- A standpipe that limits the water level in an incubator's pan. Taken out, it drains the pan.
- Datum: top of the pan's floor.
- The float valve normally shuts at 27 mm. The spill level must lie at least 5 mm above that, and below 40 mm.
- If the valve sticks, 1.4 L/min must run away.
- Below the floor, 1 mm thick with an 18.5 mm hole, sits a stainless boss with an M18 × 1.5 thread 16 mm deep.
- A bought sealing washer, 18 × 27 mm, lies on the floor and is 2 mm thick when squeezed.
- The drain below has a 10 mm bore.
- Removed by spanner from above. Warm water, occasional ethanol.
- 400 a year.

Hexagon bar gives the spanner its grip without milling, so I turn the part from 27 mm hexagon. That size also covers the 27 mm washer across its flats. Free-cutting brass C360 turns quickly, and won't gall in a stainless thread that is opened for every draining.

The hexagon is 32 mm high. On the 2 mm washer its lip stands 34 mm above the floor, 7 mm over the valve's level.

The M18 × 1.5 shank is 16 mm long: 3 mm pass the washer and floor, and 13 mm engage in the boss. Its end has a 1 mm chamfer to find the thread under water.

A 10 mm bore runs right through, matching the drain. At 1.4 L/min the water in it, running full, moves at 0.3 m/s.

CAD program (build123d, mm):

```python
"""Overflow. Z = 0 is the hexagon's underside, on the squeezed washer: 2 mm above the top of the pan's floor. Z points up."""

from build123d import *

CUT = Mode.SUBTRACT
BULKHEAD_D = 18
OVERFLOW_BORE = 10
OVERFLOW_HEAD = (27, 32)
OVERFLOW_SHANK = 16


def rod(d, z0, z1, mode=Mode.ADD):
    with Locations((0, 0, (z0 + z1) / 2)):
        Cylinder(d / 2, abs(z1 - z0), mode=mode)


def prism(sides, across_flats, z0, z1, mode=Mode.ADD):
    with BuildSketch(Plane.XY.offset(z0)) as outline:
        RegularPolygon(across_flats / 2, sides, major_radius=False)
    extrude(outline.sketch, z1 - z0, mode=mode)


flats, head = OVERFLOW_HEAD
with BuildPart() as p:
    prism(6, flats, 0, head)
    rod(BULKHEAD_D, -OVERFLOW_SHANK, 0)
    chamfer(p.edges().group_by(Axis.Z)[0], 1)
    rod(OVERFLOW_BORE, -OVERFLOW_SHANK, head, CUT)

result = p.part
```
